In a robot's wrist, short bevel-gear shafts run in cartridges that are bolted in as units. One design must serve two places, 3,000 pieces a year.

Datum: the point where the gear axes cross, Z along the shaft; mm.

- Shaft bearings: two of 15 x 32 x 9, occupying Z 30 to 39 and Z 77 to 86. A 20 spacer sleeve turns between them.
- Housing: face at Z 52, 50 H7 bore below it, six M6 threads on 64.
- First place: an 80 x 100 x 10 bearing is pressed on outside at Z 66 to 76, and an 80 lip seal runs at Z 60 to 65. The seal is already in its housing, its lip toward the gear, when the cartridge goes in through it, spigot first.
- Second place: it stands in an 81 bore.
- A gear turns from Z 86.5 on.
- Tooth force 1.3 kN; outer bearing up to 6 kN.
- Runs in gear oil.

Gear mesh depends on how true the shaft runs to the housing, so one turned piece carries every seat: the 50 mm spigot, both bearing bores and the outer land. C45 is strong enough for these forces and turns well.

The spigot is 49.96 mm and 22 mm long. Above the housing face the body is 80.02 mm across and 34 mm high. That gives the outer bearing its press fit and the seal its track, and still enters the 81 mm bore of the second place.

The lower edge of this land has to open the seal's lip as the cartridge goes in. A 0.5 mm chamfer would start at 79 mm across, and the unstretched lip is smaller than that, so it would catch and fold. This edge is therefore a smooth cone at 20° to the axis, from 75.5 mm across at Z 52 to the full 80.02 mm at Z 58.2. It ends 1.8 mm before the seal's track, and leaves 2.45 mm of the lower face outside the screw holes.

Between the 32 mm seats the bore narrows to 28 mm. This leaves a 2 mm shoulder for each outer ring and 4 mm round the turning sleeve.

The six screws are sunk 7 mm, so their 6 mm heads end 1 mm below the top face, clear of the gear. Their holes pass between the bearing seat and the outer land, and 27 mm of steel lies under each head.

CAD program (FreeCAD, mm):

```python
"""Bearing cartridge."""

import math
import FreeCAD as App
import Part
from FreeCAD import Vector

CLEARANCE = {6: 6.6}  # ISO 273
CAP_HEAD = {6: 10}  # ISO 4762: head


def ring_of(circle, count, first=0):
    angles = [math.radians(first + 360 * k / count) for k in range(count)]
    return [(circle / 2 * math.cos(a), circle / 2 * math.sin(a)) for a in angles]


def half_section(points):
    """A face of (radius, z), to revolve about Z."""
    corners = [Vector(r, 0, z) for r, z in points]
    return Part.Face(Part.makePolygon(corners + corners[:1]))


FIT = 0.04  # clearance of spigots and sliding seats, taken off the shaft
CHAMFER = 0.5
START, HOUSING_FACE, END = 30, 52, 86
BOLT_SIZE, BOLT_SEAT = 6, 79
BOLT_SPOTS = ring_of(64, 6, 30)  # the cartridge sits on flange sealant
SPIGOT = (50 - FIT) / 2
FLANGE = 80.02 / 2
BEARING = 32.01 / 2  # H7
BORE = 28 / 2
SEAL_CONE = (75.5, 20)  # diameter at the housing face, and angle to the axis; turned smooth and free of burrs, as it opens the lip of the 80 seal

cone_radius = SEAL_CONE[0] / 2
cone_end = HOUSING_FACE + (FLANGE - cone_radius) / math.tan(math.radians(SEAL_CONE[1]))

outside = [
    (SPIGOT - CHAMFER, START),
    (SPIGOT, START + CHAMFER),
    (SPIGOT, HOUSING_FACE),
    (cone_radius, HOUSING_FACE),
    (FLANGE, cone_end),
    (FLANGE, END - CHAMFER),
    (FLANGE - CHAMFER, END),
]
inside = [
    (BEARING + CHAMFER, START),
    (BEARING, START + CHAMFER),
    (BEARING, 39),
    (BORE + CHAMFER, 39),
    (BORE, 39 + CHAMFER),
    (BORE, 77 - CHAMFER),
    (BORE + CHAMFER, 77),
    (BEARING, 77),
    (BEARING, END - CHAMFER),
    (BEARING + CHAMFER, END),
]
part = half_section(outside + inside[::-1]).revolve(Vector(0, 0, 0), Vector(0, 0, 1), 360)

# counterbored clearance holes for the cartridge bolts
tools = []
for x, y in BOLT_SPOTS:
    counterbore = Part.makeCylinder((CAP_HEAD[BOLT_SIZE] + 1) / 2, END + 1 - BOLT_SEAT, Vector(x, y, BOLT_SEAT))
    hole = Part.makeCylinder(CLEARANCE[BOLT_SIZE] / 2, END + 1 - 50, Vector(x, y, 50))
    tools.append(counterbore.fuse(hole))
part = part.cut(Part.makeCompound(tools))

result = part
Part.show(result)
```
